This beam smooths and compacts the concrete behind a 2 m screeding head. 120 a year.

Datum: rear face of the head's beam for x, positive to the rear; finished floor for height.
- A vibrator bridge and two mounting bars bolt to a flat top at height 72, with M10 on two lines at x = 115 and 190. The bridge's feet are 300 mm apart at mid-length; the bars sit 560 mm either side of the middle. Their positions must be adjustable along the beam.
- A trailing blade, 1.2 mm thick, is fixed along x = 241 with nine M6 screws, 225 mm apart. It passes under the bars and bends down at x = 257.
- Plates at the ends are 1,992.7 mm apart, and each end gets a 3 mm welded cap.
- Stay behind x = 40.

The vibrator gives 3 kN at 50 Hz. The machine travels toward negative x. The sole must not dig in. Keep it light.

Along its length the section never changes, and it needs slots, a flat sole and closed chambers. A hollow 6063-T6 extrusion gives all that at once, and about 240 m a year is a reasonable quantity for a profile of our own.

It is 181 mm wide and 72 mm high, sawn to 1,980 mm, which leaves room for the caps. Outer walls are mostly 3 mm, with a web in the middle. At 5.5 kg/m and about 1.6 million mm⁴, the bare beam rings near 130 Hz, clear of the 50 Hz drive; with the vibrator on it will be lower, so that is to be tested.

Two T-slots, 10.5 mm at the mouth, take M10 nuts anywhere along the beam. The front edge is bevelled, 40 mm long and 30 mm high, so that it rides up on the concrete.

A rebate 1.5 mm deep at the rear lets the blade pass under the bars. Nine 9 mm holes in it take M6 rivet nuts, since the wall is too thin to tap.

The part in build123d (millimetres):

```python
"""Float. Positions below count x from 1,190 ahead of the brief's datum, and height from 60 under the finished floor; the solid's own origin is on the sole, at the brief's x = 152.5."""

import math
from functools import cache
from build123d import *

RIVET_HOLE = 9
GRADE_Z = 60  # the finished floor, above the slab that the wheels stand on
HEAD_Y = 990
FLOAT_X, FLOAT_TOP, FLOAT_WALL, FLOAT_SLOTS = (1262, 1443), 132, 3, (1305, 1380)
TRAIL_SCREWS = [(1431, y) for y in range(-900, 901, 225)]
REBATE_X = 1418
TRAIL_Z = FLOAT_TOP - 1.5
VIBRATOR_X = sum(FLOAT_SLOTS) / 2


def outline(*corners):
    """A face through corners (x, y), or (x, y, radius) where one is rounded."""
    points, runs = [Vector(c[0], c[1]) for c in corners], []
    for k, (corner, p) in enumerate(zip(corners, points)):
        a, b = (points[k - 1] - p).normalized(), (points[(k + 1) % len(points)] - p).normalized()
        if len(corner) == 2:
            runs.append((p, None, p))
            continue
        half, r = math.radians(a.get_angle(b)) / 2, corner[2]
        runs.append((p + a * (r / math.tan(half)), p + (a + b).normalized() * (r / math.sin(half) - r), p + b * (r / math.tan(half))))
    edges = []
    for (start, middle, end), following in zip(runs, runs[1:] + runs[:1]):
        edges += [Edge.make_three_point_arc(start, middle, end)] if middle is not None else []
        edges += [Edge.make_line(end, following[0])] if (following[0] - end).length > 1e-6 else []
    face = Face(Wire(edges))
    return face if face.normal_at().Z > 0 else -face


CUT = Mode.SUBTRACT
SLOT_MOUTH, SLOT_W, SLOT_LIP, SLOT_DEPTH = 10.5, 20, 5, 14  # T-slots for M10 nuts


def float_section():
    """Outline and two voids of the extrusion, about the point of its sole midway between the T-slots."""
    (front, rear), top, w = FLOAT_X, FLOAT_TOP, FLOAT_WALL
    slot = lambda x: [(x + s * h / 2, top - z) for s, run in ((1, 1), (-1, -1)) for h, z in [(SLOT_MOUTH, 0), (SLOT_MOUTH, SLOT_LIP), (SLOT_W, SLOT_LIP), (SLOT_W, SLOT_DEPTH)][::run]]
    boss = lambda x: [(x + SLOT_W / 2 + w, top - 4), (x + SLOT_W / 2 + w, top - SLOT_DEPTH - w), (x - SLOT_W / 2 - w, top - SLOT_DEPTH - w), (x - SLOT_W / 2 - w, top - 4)]
    web, sole = VIBRATOR_X, GRADE_Z + w
    skin = [(front, top), (front, GRADE_Z + 30), (front + 40, GRADE_Z), (rear, GRADE_Z), (rear, TRAIL_Z), (REBATE_X, TRAIL_Z), (REBATE_X, top), *slot(FLOAT_SLOTS[1]), *slot(FLOAT_SLOTS[0])]
    voids = [[(front + w, top - 4), (front + w, GRADE_Z + 31.5), (front + 41, sole), (web - w / 2, sole), (web - w / 2, top - 4), *boss(FLOAT_SLOTS[0])],
             [(web + w / 2, top - 4), (web + w / 2, sole), (rear - w, sole), (rear - w, top - 5.5), (FLOAT_SLOTS[1] + SLOT_W / 2 + w, top - 5.5), *boss(FLOAT_SLOTS[1])[1:]]]
    return [[(x - VIBRATOR_X, z - GRADE_Z) for x, z in ring] for ring in (skin, *voids)]


@cache
def make_float():
    skin, *voids = float_section()
    with BuildPart() as beam:
        with BuildSketch(Plane.XZ):
            add(outline(*skin))
            for void in voids:
                add(outline(*void), mode=CUT)
        extrude(amount=HEAD_Y, both=True)
        with Locations(*[(x - VIBRATOR_X, y, TRAIL_Z - GRADE_Z) for x, y in TRAIL_SCREWS]):
            Hole(RIVET_HOLE / 2, 6)
    return beam.part


result = make_float()
```
